- Shows from a distance whether a valve is open or shut, by moving with the blade in front of a slotted plate.
- It is carried by a hexagon head whose end face is 37 mm from the blade's mid-plane. In that face: a 6.1 mm hole 12 mm deep, then an M5 thread down to 23 mm.
- The plate's outer face is 46 mm from the mid-plane; its slot is 12 mm wide. The pin must not touch it.
- It should stand at least 60 mm out from the plate.
- Load: someone leaning or knocking on the tip, 100 N sideways.
- Hosed down. Fitted after the plate, from the front, with a screwdriver.
- 1,500 a year.

The knock decides the material. The tip is 118 mm from the mid-plane, 72 mm out from the plate, so 100 N bends a 6 mm pin at the head's face with 100 × 81 = 8,100 Nmm, or 382 MPa. Soft 304 would stay bent; hardened 420 stainless springs back and resists rust.

The 6 mm shank fills the pilot hole for its full 12 mm, so the hole takes the bending. Carried by the thread alone, the same knock would put about 1,500 MPa on the 3.8 mm relief.

It is turned from 6 mm bar, 102 mm long. The last 9 mm is the M5 end, including a 2 mm relief that lets the shoulder seat. The shank has 3 mm on each side in the slot. The tip has a 1 mm chamfer and a screwdriver slot 1 mm wide and 1.5 deep, cut before hardening.

The part in CadQuery (millimetres):

```python
"""Position pin. Origin: the end of the thread, 16 mm in front of the blade's mid-plane; the tip points to +Z."""

import cadquery as cq

POINTER_D = 6
POINTER_TIP = 118
CLEVIS_W = 30
PIN_HEAD = 22
PIN_TAP = (5, 0.8, 23, 26)
PILOT = (6.1, 12)
POINTER_THREAD = 9
POINTER_RELIEF = (3.8, 2)
DRIVER_SLOT = (1, 1.5)
EDGE = 1

POINTER_L = POINTER_TIP - CLEVIS_W / 2 - PIN_HEAD + PILOT[1] + POINTER_THREAD

thread, (neck, relief) = PIN_TAP[0], POINTER_RELIEF
pin = (
    cq.Workplane("XY")
    .circle(thread / 2)
    .extrude(POINTER_THREAD - relief)
    .faces(">Z")
    .workplane()
    .circle(neck / 2)
    .extrude(relief)
    .faces(">Z")
    .workplane()
    .circle(POINTER_D / 2)
    .extrude(POINTER_L - POINTER_THREAD)
    .faces("<Z or >Z")
    .edges()
    .chamfer(EDGE)
    .faces(">Z")
    .workplane()
    .rect(DRIVER_SLOT[0], 2 * POINTER_D)
    .cutBlind(-DRIVER_SLOT[1])
)

result = pin
```
